- Carries two toy missiles, one on either side of a fixed beam. Each is tilted by a finger on its own and stays there.
- Datum: the middle of the fixed beam. The missile holders are centred at -8.0 and +8.0 mm on the same axis.
- All three have 4.9 mm holes. Each hole is 6.2 mm long between counterbores of 6.2 by 0.8 mm.
- In the beam it must sit still. In each holder it must resist turning with at least 5 N mm; a missile's own weight asks 0.1 N mm.
- The holders must not slide off in play, yet come off by hand.
- It goes in from one side, through the beam.
- Indoor toy, 30,000 a year.

Turning one missile must not move the other, so the middle and the ends grip differently. The middle land is 4.96 mm, 0.06 mm tight in the beam, and a slot lets it give.

Each end is split into two jaws by a slot 1.8 mm wide and 5.8 mm long. Each jaw carries a pad 1.6 mm wide, and the pads measure 5.2 mm across in a 4.9 mm hole. I estimate 9.6 N on each pad. With friction of 0.25 that makes 2 × 9.6 × 0.25 × 2.45 = 12 N mm. Lips of 5.8 mm at the tips keep the holders on.

A collar of 5.9 mm sits in the counterbores between the beam and one holder, and stops the pin as it is pushed through.

Acetal springs back, but held squeezed for months it loses about half its force. The 12 N mm then falls to about 6, and 5 are needed. That sets the length of the end slots. With slots of 6.8 mm the pads would sit 5.1 instead of 4.1 mm from the slot's root and press with only 9.6 × (4.1 / 5.1)³ = 5 N. That would make 6 N mm when new and leave about 3, which is 2 too few. The shorter jaws are stiffer at their lips too: I estimate that a holder pulls off with some 70 N instead of 45, still by hand. Behind its slot each end is a full round, 0.02 mm tight over about 1 mm of its hole. That adds some grip, and the middle, three times as tight, still holds harder.
The pin is moulded lying down with its slots along the pull, while slides core the bore. The gate sits on a flat of the collar, sunk below its round, so the mark touches nothing.

The model, in CadQuery:

```python
"""Long friction pin. A long pin whose middle sits tight in a beam; on each end, two sprung pads keep a missile where it is set.
Z runs along the pin from the middle of its collar: the beam's middle is at z = 4, the holders' middles at z = -4 and z = 12."""

import cadquery as cq

U = 8.0  # pitch of studs and holes
PLAY = 0.2  # every piece is this much under its grid size
GRIP, CLUTCH = 0.02, 0.06  # how much larger than their holes the ends and the middle land are; these faces need moulds good to 0.01
BEAM_T = U - PLAY
HOLE_D = 4.9
SEAT = 0.8
LAND = BEAM_T / 2 - SEAT  # from a hole's middle to its counterbore
BAR_D = 3.2
BORE_D, BORE_LAND, BORE_EASED = BAR_D - CLUTCH / 2, 0.6, BAR_D + 0.1  # the bore is narrowest on a short land inside the collar and widens toward the tips; nothing sits in it here
PEG_D, COLLAR_D = HOLE_D + GRIP, 5.9
PIN_SLOT, MIDDLE_SLOT_L, LIP_W, LIP_RAMP = 1.8, 5.0, 3.4, 0.2
SPRUNG_END = (PEG_D, 5.8, 5.8, BORE_D)  # of a pin: its diameter, the size over its lips, the length of its slot, its bore
PAD_D, PAD_W, PAD_Z = 5.2, 1.6, (5.8, 6.6)  # a missile's pivot: a pad on each jaw presses in the hole with about 10 N, and with half of that after months; a longer slot would leave too little
GATE_FLAT = 2.5  # from a pin's axis
LEAD = 0.4  # lead-in chamfers


def turned(points):
    """A solid of revolution about Z through (radius, z) points."""
    return cq.Workplane("XZ").polyline(points).close().revolve(360, (0, 0, 0), (0, 1, 0))


def pin_end(sizes, layers=1):
    """A pin from the middle of its collar up to its tip. The slot leaves two springy jaws, whose lips are ramped both ways."""
    across, lip, slot, bore = sizes
    r, tip, catch = across / 2, layers * U - PLAY / 2, (layers - 0.5) * U + LAND + 0.05
    inside = [(BORE_EASED / 2, tip), (BAR_D / 2 + GRIP, SEAT), (bore / 2, BORE_LAND / 2), (bore / 2, 0)]
    lips = turned([(r - 0.3, catch - LIP_RAMP), (lip / 2, catch + LIP_RAMP), (lip / 2, catch + 0.3), (r - 0.06, tip), (r - 0.3, tip)])
    body = turned([(COLLAR_D / 2, 0), (COLLAR_D / 2, SEAT), (r, SEAT), (r, tip - LEAD), (r - 0.12, tip), *inside])
    return (
        lips.intersect(cq.Workplane().box(U, LIP_W, 3 * tip))
        .union(body)
        .cut(cq.Workplane(origin=(0, 0, tip)).box(PIN_SLOT, U, 2 * slot))
    )


def long_pin(sizes):
    """One layer below its collar and two above."""
    below = pin_end(sizes).rotate((0, 0, 0), (1, 0, 0), 180)
    return below.union(pin_end(sizes, layers=2))


(low, high), r, land = PAD_Z, PEG_D / 2 - LIP_RAMP, (HOLE_D + CLUTCH) / 2
pads = turned([(r, low - LEAD), (PAD_D / 2, low), (PAD_D / 2, high), (r, high + LEAD)]).intersect(
    cq.Workplane().box(U, PAD_W, 2 * U)
)
middle_land = turned([(r, SEAT), (land, SEAT), (land, U - SEAT - LEAD), (r, U - SEAT)])
middle_slot = cq.Workplane(origin=(0, 0, U / 2 + 0.3)).box(PIN_SLOT, U, MIDDLE_SLOT_L)  # springs the middle land
gate_flat = cq.Workplane(origin=(GATE_FLAT, 0, 0)).box(U, U, 2 * SEAT, centered=(False, True, True))  # the gate's mark lies sunk on a flat of the collar

result = (
    long_pin(SPRUNG_END)
    .union(pads.rotate((0, 0, 0), (1, 0, 0), 180))
    .union(pads.translate((0, 0, U)))
    .union(middle_land)
    .cut(middle_slot)
    .cut(gate_flat)
)
```
